A clamp on a rescue vehicle holds a stretcher pole of 34 mm diameter in a fixed saddle, and this is the hinged upper half that closes over it by hand, often in gloves. Measured from the pole's axis, its hinge is a 6 mm pin at x = −30, z = −13 in a saddle slot 9.3 mm wide, the saddle's lugs reach up to z = −4.5, and an M6 swing bolt stands upright at x = 30 with a wing nut whose base is 13 mm across. The nut pulls with about 1.3 kN, a slack bolt must not swing out while driving, and 400 are made each year for outdoor use.

The nut at one end and the hinge at the other press the pole with twice the nut's pull, 2.6 kN. The weakest place is right over the pole, where 8 mm of metal is left. With a width of 30 mm, the moment of 1.3 kN × 30 mm gives 122 MPa. Aluminium 6061-T6 yields near 275 MPa, needs no paint and mills easily, so I mill the jaw from bar.

Its underside follows the pole's 17 mm radius. Below z = −3 the jaw narrows to a 9 mm tongue, which fits the saddle's slot and clears the lugs. The hinge hole is 6.1 mm, so it turns freely on the pin.

At the other side an 8 mm tab has a 6.6 mm slot, open outward, so the bolt swings in without taking off the nut. A recess 14 mm wide and 1 mm deep catches the nut's base. The nut must be turned up before the bolt can leave.

CAD program (build123d, mm):

```python
"""Jaw."""

from build123d import *

HIGH = (Align.CENTER, Align.CENTER, Align.MAX)
SIDES = (-1, 1)
CLEAR = {3: 3.4, 4: 4.5, 5: 5.5, 6: 6.6, 8: 9, 10: 11}  # clearance holes
POLE_D = 34
CLAMP_W = 30
CLAMP_PIN = (30, -13)
JAW_TOP = 25
JAW_T = 8
JAW_TAB = 42
JAW_EYE = 7.5
JAW_TONGUE = 9
JAW_SHOULDER = -3
NUT_SEAT_D, NUT_SEAT_DEEP = 14, 1  # the wing nut sits in a recess, so a slack bolt can't swing out


def outline(points, plane=Plane.XY):
    """A closed outline; a third number rounds that corner."""
    with BuildSketch(plane) as sketch:
        Polygon(*[p[:2] for p in points], align=None)
        for p in points:
            if p[2:] and p[2]:
                fillet(sketch.vertices().sort_by_distance((p[0], p[1], 0))[0], p[2])
    return sketch.sketch


def circles(d, places, plane=Plane.XY):
    with BuildSketch(plane) as sketch:
        with Locations(*places):
            Circle(d / 2)
    return sketch.sketch


def jaw_outline():
    x, z = -CLAMP_PIN[0], CLAMP_PIN[1]
    with BuildSketch(Plane.XZ) as sketch:
        add(outline([(x - JAW_EYE, z), (x + JAW_EYE, z), (x + JAW_EYE, 2, 5.2), (0, 2), (0, 7), (21, 7, 1), (21, JAW_TOP - JAW_T, 5.5), (JAW_TAB, JAW_TOP - JAW_T, 1), (JAW_TAB, JAW_TOP, 1), (-15, JAW_TOP, 20), (x - JAW_EYE, -5, 10)]))
        with Locations((x, z)):
            Circle(JAW_EYE)
        Circle(POLE_D / 2, mode=Mode.SUBTRACT)
    return sketch.sketch


with BuildPart() as jaw:
    extrude(jaw_outline(), CLAMP_W / 2, both=True)
    extrude(circles(6.1, [(-CLAMP_PIN[0], CLAMP_PIN[1])], Plane.XZ), CLAMP_W, both=True, mode=Mode.SUBTRACT)
    with Locations(*[(0, s * (JAW_TONGUE + CLAMP_W) / 2, JAW_SHOULDER) for s in SIDES]):
        Box(3 * JAW_TAB, CLAMP_W, CLAMP_W, align=HIGH, mode=Mode.SUBTRACT)
    with BuildSketch():
        with Locations((CLAMP_PIN[0] + (CLEAR[6] - 6) / 2 + 10, 0)):
            SlotCenterToCenter(20, CLEAR[6])
    extrude(amount=JAW_TOP, mode=Mode.SUBTRACT)
    extrude(circles(NUT_SEAT_D, [(CLAMP_PIN[0], 0)], Plane.XY.offset(JAW_TOP)), -NUT_SEAT_DEEP, mode=Mode.SUBTRACT)

result = jaw.part
```
